Between the two drawers of a console we need one member that carries a slide on each side. It runs from a front stile to a rear one, 410 mm apart.

Datum: the front stile's rear face, on the centre line, at the bottom rail's upper face; x back, y sideways, z up. Both stiles are 40 wide (y ±20), and the slides must lie flat across guide and stile. Each stile has a mortise at y ±6.1, z 17.4–52.6, 16 deep, with corners relieved for a 6 mm cutter, which leaves only 3.7 mm of its floor flat. The slides are 35 high, centred on z 35. Each is held by 4 mm screws at x 25, 153 and 281 that go 18 mm in, from both sides at the same places.

With both drawers out and a child on one, the front end is pressed down with 340 N, the rear end lifts with 120 N, and the guide bends with up to 50 Nm. 300 a year.

One pine bar does for both slides. It is 40 wide, level with the stiles, and 35 high, the same as the slides. At 50 Nm its section of 8,170 mm³ sees about 6 MPa.

Each end has a stub tenon, 12 thick, 15 long and the bar's full height, because the load is vertical. Its tips are bevelled 3 mm to lead it into the mortise, which leaves 12 x 3.7 mm to bear on. By itself that would dent under 340 N, at nearly 8 MPa across the grain, so the glued cheeks have to carry the load. The mortise's corner reliefs leave 26.7 mm of their height to glue: about 800 mm² at each end, at 0.42 MPa. The glue also holds the rear end down.

The screws come from both sides on the same line. Two lengths of 18 mm leave 4 mm between the tips, so one 2.8 mm hole drilled right through serves both and keeps the slides opposite each other.

The model, in OpenSCAD:

```openscad
// Centre guide. Tenoned between the stiles and flush with them; it carries a slide on each of its z faces.
//
// Here x runs forward from the middle of the length, y up from the middle of the height, and z sideways from one slide's face.

$fn = 96;

DEPTH = 500;
LEG_X = 45;
STILE = 40;  // between the drawers
SPAN_X = DEPTH - 2 * LEG_X;
TENON_T = 12;
// stub tenons, with bevelled tips
STUB_L = 15;
LEAD_IN = 3;
SLIDE_H = 35;
SLIDE_HOLES = [-128, 0, 128];  // on the 32 mm system
FRONT_T = 18;
BOX_L = 360;
BOX_AT = FRONT_T + BOX_L / 2;
GUIDE_HOLES = [for (x = SLIDE_HOLES) DEPTH / 2 - BOX_AT + x];
PILOT_D = 2.8;
eps = 0.01;

// Spans the case along x, on z = 0, with a stub tenon of its whole width at each end.
module cross_member(width, height, tenon_z) {
    tenons_l = SPAN_X + 2 * STUB_L;

    translate([0, 0, tenon_z])
        linear_extrude(TENON_T)
            hull() {
                square([tenons_l, width - 2 * LEAD_IN], center = true);
                square([tenons_l - 2 * LEAD_IN, width], center = true);
            }
    translate([-SPAN_X / 2, -width / 2, 0])
        cube([SPAN_X, width, height]);
}

module guide() {
    difference() {
        cross_member(SLIDE_H, STILE, (STILE - TENON_T) / 2);
        for (x = GUIDE_HOLES)
            translate([x, 0, -eps])
                cylinder(d = PILOT_D, h = STILE + 2 * eps);
    }
}

guide();
```
